This is the backbone of a robot's curved squeegee: everything else bolts or welds to it. Datum: the middle of the rear wall's rear face; x sideways, y forwards.

- Rear wall (stainless): rear face of 680 mm radius about y 680; outside it a 4 mm blade and a 2 mm strap.
- Front wall (stainless): front face of 928 mm radius about y 968; ahead of it a 3 mm blade and a 2 mm strap.
- Both walls end 56 mm above the floor, under this part, which covers walls and straps to their ends (x ±319 at most), and the blades but for their tips: the rear blade reaches x ±337.
- Suction tube: 28 mm bore, at y 20, standing on top and leaning 25° forwards.
- Casters: M8 stems at (±210, −28). Each may be pushed forwards with 400 N, 18 mm above the floor.
- Guard rollers: M6 at (±302, 79), 44 mm radius; stay within x ±336.
- Mounting knobs: M6 at (±150, 33).
- Channel fillers: M5 from below at (±50, 21) and (±162, 37).
- Dirty water; hands touch it. 300 a year.

A flat plate does all of this, so the carrier is laser-cut from 6 mm stainless 304. It can be welded to the walls and needs no paint that dirty water could creep under. The laser leaves sharp edges, and hands meet the outline when the blades are changed, so it has a 0.3 mm chamfer all round, on both faces.

Its long edges follow the outsides of the two straps: radius 686 mm at the rear and 923 mm at the front. It is 51 mm deep in the middle and about 28 mm at the ends. The ends are cut at ±324 mm, well inside the rollers' outer edge.

The casters stand behind the rear edge, on two ears about 42 mm wide at the root. A push of 400 N acts 41 mm below the plate's middle: 16.4 N m. Beside the 8 mm hole 25 mm of ear remain, or 148 mm³, which gives 111 MPa.

Six millimetres are also enough thread for M5, M6 and M8, so the screws go straight into tapped holes and no nuts lie in the air channel. The tube's hole is as wide as its 28 mm bore; because the tube leans forward, a step of up to 1.5 mm remains at the front and rear of the hole.

The part in CadQuery (millimetres):

```python
"""Carrier. z = 0 is its underside, 56 mm above the floor. The channel under it narrows to both ends, where air comes in and sweeps the water to the tube."""

import cadquery as cq

CARRIER_T = 6
EDGE_BREAK = 0.3  # all round the outline, which hands meet when the blades are changed
WALL_T = 4
REAR_ARC, FRONT_ARC, CHAMBER = 680, 932, 32
FRONT_CENTRE = WALL_T + CHAMBER + FRONT_ARC
REAR_BLADE = 4
FRONT_BLADE = 3
STRAP_T = 2
TUBE = (32, 2, 60)
TUBE_Y = 20
SPACER_HOLES = [(50, 21), (162, 37)]
KNOB_AT, TRAIL_AT, ROLLER_AT = (150, 33), (210, -28), (302, 79)


def pair(x, *rest):
    return [(x, *rest), (-x, *rest)]


rear = cq.Workplane("XY").center(0, REAR_ARC).circle(REAR_ARC + REAR_BLADE + STRAP_T).extrude(CARRIER_T)
front = (
    cq.Workplane("XY")
    .center(0, FRONT_CENTRE)
    .circle(FRONT_ARC - WALL_T - FRONT_BLADE - STRAP_T)
    .extrude(CARRIER_T)
)
carrier = cq.Workplane("XY").rect(648, 300).extrude(CARRIER_T).intersect(rear).cut(front).edges("|Z").fillet(5)

for x, y in pair(*TRAIL_AT):
    lug = (
        cq.Workplane("XY")
        .polyline([(x * 0.93 - 22, y + 66), (x - 15, y - 15), (x + 15, y - 15), (x * 0.93 + 22, y + 66)])
        .close()
        .extrude(CARRIER_T)
        .edges("|Z")
        .edges("<Y")
        .fillet(14)
    )
    carrier = carrier.union(lug)

carrier = carrier.faces("|Z").edges().chamfer(EDGE_BREAK)

carrier = (
    carrier.faces(">Z")
    .workplane(origin=(0, 0, CARRIER_T))
    .pushPoints(pair(*TRAIL_AT))
    .hole(8)
    .pushPoints(pair(*ROLLER_AT) + pair(*KNOB_AT))
    .hole(6)
    .pushPoints([p for at in SPACER_HOLES for p in pair(*at)])
    .hole(5)
    .pushPoints([(0, TUBE_Y)])
    .hole(TUBE[0] - 2 * TUBE[1])
)

result = carrier
```
